- Front and side faces of a foamed refrigerator door, 787 mm wide. The door can be turned over to hang on the other side.
- Datum: the front corner on the handle side; x across the door, y back from its front.
- Two end plates are welded on to close it, with 1,686 mm between their inner faces.
- Handle side: a plastic grip profile forms a recess from y = 24 to 42, 24 mm deep, over the full height. Its front leg, from x = 5 to 24, lies just in front of y = 24 and must be lapped and bonded. Fingers pull here with up to 60 N.
- Hinge side: a plastic inner frame lies at y = 58 and is bonded on.
- The door turns about x = 765.5, y = 20, in a 30 mm square tube with corners rounded to 4 mm. A neighbouring cabinet stands 20 mm away.
- Foam fills the door and bonds to this part.
- Room air up to 30 °C; 1,500 a year.

One sheet wraps the front and both sides, so the visible faces have no seam. I use 0.8 mm DC01, laser-cut and folded, then powder-coated white once the end plates are welded on. The foam behind it gives the stiffness.

The two sides differ. On the handle side the sheet goes back only 24 mm and turns in by 14 mm, which leaves the grip's recess open behind it. The turned edge laps 9 mm over the grip's leg, and its bend has a 4 mm inside radius where the fingers pull. The cut edge itself, 14 mm in, stands 0.8 mm proud of the grip's leg, where fingertips can pull on it with up to 60 N. Left square from the laser it could cut them, so its rear corner is deburred and rounded to 0.3 mm before coating. On the hinge side the sheet goes back 58 mm, and a 14 mm return gives the inner frame a face to bond to.

The front edges have a 10 mm inside radius. The hinge-side corner then swings about 3 mm past the cabinet's side; a sharp one would pass it by 8 mm. The square tube still has about 4 mm to the sheet.

There are no holes, and every section along the height is alike. Turned end for end, the skin serves a door hung on the other side.

The model, in FreeCAD:

```python
"""Door skin. The origin is the middle of the door's width and height, 72 mm behind its front:
the brief's datum, the front corner on the handle side, lies at x = -393.5, y = -72."""

import FreeCAD as App
import Part
from FreeCAD import Vector

WIDTH = 787
DOOR_T, DOOR_GAP = 60, 12
HALF, FRONT = WIDTH / 2, -DOOR_T - DOOR_GAP
SKIN = 0.8
EDGE_R = 10
WALL = 2
DOOR_H = 1690
CAP_T = 2
DOOR_BACK = -DOOR_GAP - WALL
GRIP_Y = -48
RETURN_W, RETURN_R = 14, 4  # the skin's two returns
CUT_R = 0.3  # rear corner of the cut edge in the grip's recess; rounded before coating


def strip(points, t, radii):
    """Section of bent sheet. The metal lies left of the path, which turns left at square corners; the radii are inside."""
    points = [Vector(x, y, 0) for x, y in points]
    ways = [(b - a).normalize() for a, b in zip(points, points[1:])]
    sides, starts, ends = [], [], []
    for depth in (0, t):
        side = []
        at = points[0] + ways[1] * depth
        starts.append(at)
        for corner, a, b, r in zip(points[1:], ways, ways[1:], radii):
            centre = corner + (b - a) * (r + t)
            bend = r + t - depth
            first, last = centre - b * bend, centre + a * bend
            middle = centre + (a - b).normalize() * bend
            side.append(Part.LineSegment(at, first).toShape())
            side.append(Part.Arc(first, middle, last).toShape())
            at = last
        end = points[-1] - ways[-2] * depth
        side.append(Part.LineSegment(at, end).toShape())
        ends.append(end)
        sides.append(side)
    near, far = sides
    start_cap = Part.LineSegment(*starts).toShape()
    end_cap = Part.LineSegment(*ends).toShape()
    return Part.Face(Part.Wire(near + [end_cap] + far[::-1] + [start_cap]))


path = [(RETURN_W - HALF, GRIP_Y), (-HALF, GRIP_Y), (-HALF, FRONT), (HALF, FRONT), (HALF, DOOR_BACK), (HALF - RETURN_W, DOOR_BACK)]
section = strip(path, SKIN, [RETURN_R, EDGE_R, EDGE_R, RETURN_R])
section.translate(Vector(0, 0, CAP_T - DOOR_H / 2))

result = section.extrude(Vector(0, 0, DOOR_H - 2 * CAP_T))
cut_corner = Vector(RETURN_W - HALF, GRIP_Y, 0)  # fingertips pull on it
cut_edges = [edge for edge in result.Edges if edge.CenterOfMass.distanceToPoint(cut_corner) < 0.01]
result = result.makeFillet(CUT_R, cut_edges).Solids[0]
Part.show(result)
```
